A camera capsule tilts by 95 degrees each way in a fork, under water. Design the pivot on the side where three leads, each 1.2 mm thick, leave the capsule; the other pivot does the driving. Measured outward from the capsule's middle, the capsule has an M6 x 0.75 thread from 12 to 17.75 mm, a small O-ring at its mouth, and a 10.02 mm bore from 18.5 to 21. The fork follows with an O-ring of 9.5 mm bore at 22.2 to 24.2, and a 6800 bearing (10 mm bore, inner ring 12.9 outside) from 25 to 30. Beyond it the leads turn sharply aside, with free room up to 34 mm. The pivot is tightened to 1.5 N m from outside. 300 a year.

This pivot is a bearing journal, a seal track, a screw and a cable duct in one, so I turn it from 316 stainless, which stands sewage under a rubbing O-ring.

The bore decides the thin places. Three leads of 1.2 mm fill a circle of 2.6, so 3.2 mm lets them twist. Behind the M6 thread that leaves a wall of 0.9 mm, or 11.6 mm². Tightening to 1.5 N m pulls with about 1.25 kN: 108 MPa, which 316 bears.

The journal is 9.99 mm, from the shoulder at 18.5, which squeezes the capsule's O-ring, to the collar. It starts with a slope 1.2 mm long from 9.2 mm, so that it enters the 9.5 mm O-ring without cutting it. The collar, 12.5 across, stays on the bearing's inner ring with 0.05 mm of play. Two flats 10 mm apart take a thin spanner. The mouth opens by 1.2 mm all round, in a 45 degree cone that shares the leads' turn between two blunter edges. Each tilt rubs the leads on both edges, and bare corners would wear through their insulation, so I round both to 1 mm and have them polished. That widens the mouth at the collar's face from 5.6 to 6.4 mm.

CAD program (CadQuery, mm):

```python
"""Wire trunnion. The wires pass through it, over a flared mouth."""

import cadquery as cq

SLIP = 0.01  # of each bearing one ring is pressed, and the other slides on or in with this play
LEAD = 0.4  # lead-in of bores and shaft ends
SEAL_LEAD = 1.2  # length of the 18 degree lead-in that passes a seal
FORK_Y = 30
TRUNNION_D = 10
TRUNNION_THREAD = 6
TRUNNION_BORE = 3.2
TRUNNION_FLARE = 1.2
FLARE_ROUND = 1  # on both edges of the mouth, which are polished, as the leads rub there
TRUNNION_END = 12.3
TRUNNION_NECK = 16.9
TRUNNION_SHOULDER = 18.5
COLLAR_D = 12.5
COLLAR_FROM = FORK_Y + 0.05
WIRE_COLLAR_T = 1.2
COLLAR_FLAT = 5


def trunnion(collar_end):
    """The outside up to the collar; z is the distance from the capsule's middle. Its M6 x 0.75 goes into the capsule at 1.5 N m."""
    r, thread_r, relief, collar = (TRUNNION_D - SLIP) / 2, TRUNNION_THREAD / 2, TRUNNION_THREAD / 2 - 0.5, COLLAR_D / 2
    return [(thread_r - LEAD, TRUNNION_END), (thread_r, TRUNNION_END + LEAD), (thread_r, TRUNNION_NECK), (relief, TRUNNION_NECK + 0.5), (relief, TRUNNION_SHOULDER),
            (r - LEAD, TRUNNION_SHOULDER), (r, TRUNNION_SHOULDER + SEAL_LEAD), (r, COLLAR_FROM), (collar, COLLAR_FROM), (collar, collar_end)]


end, bore = COLLAR_FROM + WIRE_COLLAR_T, TRUNNION_BORE / 2
points = trunnion(end) + [(bore + TRUNNION_FLARE, end), (bore, end - TRUNNION_FLARE), (bore, TRUNNION_END + LEAD), (bore + LEAD, TRUNNION_END)]
mouth = cq.selectors.BoxSelector((bore - 0.1, end - TRUNNION_FLARE - 0.1, -1), (bore + TRUNNION_FLARE + 0.1, end + 0.1, 1))
section = cq.Sketch().polygon(points + points[:1]).vertices(mouth).fillet(FLARE_ROUND).reset()

flats = (
    cq.Workplane("XY", origin=(0, 0, COLLAR_FROM))
    .rarray(2 * (COLLAR_FLAT + 1), 1, 2, 1)
    .rect(2, 10)
    .extrude(WIRE_COLLAR_T)
)

result = cq.Workplane("XZ").placeSketch(section).revolve(360, (0, 0, 0), (0, 1, 0)).cut(flats)
```
